With its pens taken out, a little shaking robot walks on the tips of its three arms, and this piece is the tip. It turns on a bolt between two plastic leaves and stays where the child sets it.
- Bolt: M2.5, the datum.
- Leaves: 3.0 mm apart, 11.4 mm high.
- Each leaf has a ledge 4.55 mm from the bolt, on the arm's side; between the ledges there is 2.0 mm.
- The tip must reach 20 to 26 mm from the bolt.
- Load: 1.2 N at the tip in any direction, and falls from 0.8 m. The bolt pulls with 50 N.
- No sharp edges; it touches tables and fingers.
- 300,000 a year.

A flat paddle does the job: 1.8 mm thick, so it passes between the ledges, and 11.4 mm wide to match the leaves. Both ends are round and the tip reaches 23.7 mm. I mould it in ABS, parted at mid-thickness, with its edges rounded by 0.4 mm.

At the bolt a hub 9 mm across thickens it to 2.96 mm, which slips between the leaves with 0.04 mm to spare and is then squeezed. A dish 7 mm wide and 0.08 mm deep on each side makes the hub bear at its rim, where friction has the longest lever. With 50 N and friction of 0.3, two faces at 4 mm hold about 120 N·mm. The tip asks for 1.2 × 23.7 = 28 N·mm.

The blade is strong enough sideways too: 1.2 N, 19 mm from the hub's edge, gives under 4 MPa.

The part in FreeCAD (millimetres):

```python
"""Arm end."""

import FreeCAD as App
import Part
from FreeCAD import Vector

EDGE = 0.4  # rounded edges of the blade
ARM_W = 11.4
END_L = 18
LEAF_T = 1.5  # thickness of a leaf, and half the gap between the two
BOLT_HOLE = 2.7
FORK_PLAY = 0.04
DISH_D, DISH_H = 7, 0.1  # friction faces bear at their rims only, so that the hubs spring under the bolts
END_T, END_HUB_D, END_HUB_LEAD = 1.8, 9, 0.3

r = ARM_W / 2
z = -END_T / 2
outline = Part.Wire([
    Part.LineSegment(Vector(0, -r, z), Vector(END_L, -r, z)).toShape(),
    Part.Arc(Vector(END_L, -r, z), Vector(END_L + r, 0, z), Vector(END_L, r, z)).toShape(),
    Part.LineSegment(Vector(END_L, r, z), Vector(0, r, z)).toShape(),
    Part.Arc(Vector(0, r, z), Vector(-r, 0, z), Vector(0, -r, z)).toShape(),
])
paddle = Part.Face(outline).extrude(Vector(0, 0, END_T))
paddle = paddle.makeFillet(EDGE, [e for e in paddle.Edges if abs(e.CenterOfMass.z) > END_T / 4])

hub_h = 2 * LEAF_T - FORK_PLAY
hub = Part.makeCylinder(END_HUB_D / 2, hub_h, Vector(0, 0, -hub_h / 2))  # friction hub
hub = hub.makeChamfer(END_HUB_LEAD, [e for e in hub.Edges if abs(e.CenterOfMass.z) > hub_h / 4])
paddle = paddle.fuse(hub).removeSplitter()

for z in (LEAF_T, -LEAF_T):
    paddle = paddle.cut(Part.makeCylinder(DISH_D / 2, 2 * DISH_H, Vector(0, 0, z - DISH_H)))
paddle = paddle.cut(Part.makeCylinder(BOLT_HOLE / 2, 4 * LEAF_T, Vector(0, 0, -2 * LEAF_T)))

result = paddle.removeSplitter()
Part.show(result)
```
